A toy tipper's body is raised at its front by an upright air cylinder. This part carries that lift from a canopy above down to the load tray. Datum: chassis deck, z 0; x 0 at the part's front face, forward positive.

The tray's front face is at x −0.5, 75 mm wide, from z 0.5 to 26.5, with holes at z 14, y 0 and ±25. There is a 0.5 mm space between deck and tray floor, and the body rests on the deck through it. The canopy attaches to the front face above z 51.5, and its underside is at z 76.5. The cylinder normally pushes up there with 4 N, bearing at x 5. Side panels brace the rear face from z 26.5 to 76.5. The cylinder's flange comes within 1.4 mm of the front face, so nothing may project below the canopy.

Holes for 5 mm rods follow a 25 mm pitch. Pupils assemble it without tools; 10,000 a year.

The lift tries to pull this wall upward off the tray. Glue on the tray's front face resists in shear, but I also want the wall to hook under the floor. So the 0.5 mm card blank, die-cut, has four rows of holes, and the lowest row folds back as a 25.5 mm foot. The foot fills the space under the floor, pushes the floor up during a lift, and rests on the deck when the body is down.

The upright is 76.5 mm high and 75 mm wide, with holes at 14, 39 and 64 mm. Its front is flat, which preserves the 1.4 mm to the cylinder.

The push sits 5 mm ahead of the face: 4 × 5 = 20 N mm. Across a row of holes 58.8 mm of card remains, with a section modulus of 58.8 × 0.5²/6 = 2.45 mm³, so bending stress is about 8 N/mm².

CAD program (CadQuery, mm):

```python
"""Front wall. The origin is on the deck at the middle of the front face; here x runs across the truck and y rearward, so the brief's x is -y."""

import cadquery as cq

GRID = 25
MARGIN = GRID / 2  # hole to cut edge
HOLE_D = 5.4  # runs free on the 5 mm dowel, with the die 0.2 under and the dowel 0.1 over
CARD = 0.5
FOLD_R = CARD  # inside a crease
FOLD_OUT = FOLD_R + CARD
TO_FOLD = MARGIN + CARD  # hole to the outer face beyond a crease
ACROSS = 3  # holes across the truck
STRIP_W = ACROSS * GRID
WHEEL_D = 50
AXLE_Z = WHEEL_D / 2
DECK_Z = AXLE_Z + TO_FOLD
FRONT_X = TO_FOLD  # the body's first holes stand over the middle of the deck
UNDER_Z = DECK_Z + CARD  # underside of the floor, over the wall's foot
FLOOR_Z = UNDER_Z + CARD
ROW_Z = FLOOR_Z + TO_FOLD  # lowest row of holes
WALL_ROWS = 3


def grid(count):
    return [(k - (count - 1) / 2) * GRID for k in range(count)]


def angle_section(plane, flat, upright):
    """A crease in section: the outer corner at the origin, one leg along x and the other along y."""
    return (
        plane.moveTo(FOLD_OUT, 0)
        .lineTo(flat, 0)
        .lineTo(flat, CARD)
        .lineTo(FOLD_OUT, CARD)
        .tangentArcPoint((CARD, FOLD_OUT), relative=False)
        .lineTo(CARD, upright)
        .lineTo(0, upright)
        .lineTo(0, FOLD_OUT)
        .tangentArcPoint((FOLD_OUT, 0), relative=False)
        .close()
    )


columns = grid(ACROSS)
flat_rows = [FRONT_X]
upright_rows = [ROW_Z - DECK_Z + k * GRID for k in range(WALL_ROWS)]
flat = flat_rows[-1] + MARGIN
upright = upright_rows[-1] + MARGIN

flat_holes = (
    cq.Workplane("XY")
    .pushPoints([(x, y) for x in columns for y in flat_rows])
    .circle(HOLE_D / 2)
    .extrude(CARD)
)
upright_holes = (
    cq.Workplane("XZ")
    .pushPoints([(x, z) for x in columns for z in upright_rows])
    .circle(HOLE_D / 2)
    .extrude(-CARD)
)

result = (
    angle_section(cq.Workplane("YZ", origin=(-STRIP_W / 2, 0, 0)), flat, upright)
    .extrude(STRIP_W)
    .cut(flat_holes)
    .cut(upright_holes)
)
```
